Behind a robot's battery hatch cover, one of these on each side gives the cover's screws something to bite into. Make it one part for both sides, 20 a year.

Heights are from the hatch opening's lower edge. The part seats 1 mm off the 2.5 mm rear wall, on shim washers, and is held by M4 x 16 screws from inside the wall at heights 36 and 75. The cover is 2 mm sheet. Its side flange lies against the part, with M4 x 8 screws entering sideways, 10 mm out from the seat: at 62 and 108 on the left, at 88 on the right.

Between the flange and the hatch opening there are 14 mm, and the battery must pass. The cover's face is 25 mm from the seat and its top flange is at height 128. Someone may pull the cover's handle with 100 N.

The part is a threaded strip, so I saw it from 6061 flat bar, 10 x 20 mm and 100 mm long, then drill, tap and anodise it. Thread in solid bar needs no loose nuts behind the cover.

At 10 mm wide it leaves 4 mm beside the hatch, so the battery doesn't catch. The side screws get 6 mm of thread after the cover's 2 mm, one and a half diameters. The wall screws run 12.5 mm into the 20 mm depth, with 3 mm of metal each side of the thread. The depth also leaves 5 mm behind the cover's face.

All three side holes are in every piece, so one part serves left and right. The nearest wall screw hole is 13 mm from the side holes above and below it, so the threads don't meet. It runs from height 24 to 124, 4 mm short of the cover's top flange.

The model, in FreeCAD:

```python
"""Cover jamb.

y runs up from the part's lower end, which is at height 24, and z outward from its seat.
The heights below count from the floor: 172 mm more than from the hatch opening's lower edge.
"""

import FreeCAD as App
import Part
from FreeCAD import Vector

UP = Vector(0, 0, 1)
RIGHT = Vector(1, 0, 0)

BAR_W = 10
JAMB_DEEP = 20
JAMB_Z, JAMB_LONG, JAMB_BACK_ZS = 196, 100, (208, 247)
LEFT_SCREW_ZS, JAMB_SIDE_OUT = (234, 280), 10
RIGHT_SCREW_ZS = (260,)  # here a driver passes between the controls on the wall to the right of the cover
JAMB_SIDE_ZS = LEFT_SCREW_ZS + RIGHT_SCREW_ZS

jamb = Part.makeBox(BAR_W, JAMB_LONG, JAMB_DEEP, Vector(-BAR_W / 2, 0, 0))
for z in JAMB_BACK_ZS:
    jamb = jamb.cut(Part.makeCylinder(4 / 2, JAMB_DEEP, Vector(0, z - JAMB_Z, 0), UP))
for z in JAMB_SIDE_ZS:
    jamb = jamb.cut(Part.makeCylinder(4 / 2, BAR_W, Vector(-BAR_W / 2, z - JAMB_Z, JAMB_SIDE_OUT), RIGHT))

result = jamb
Part.show(result)
```
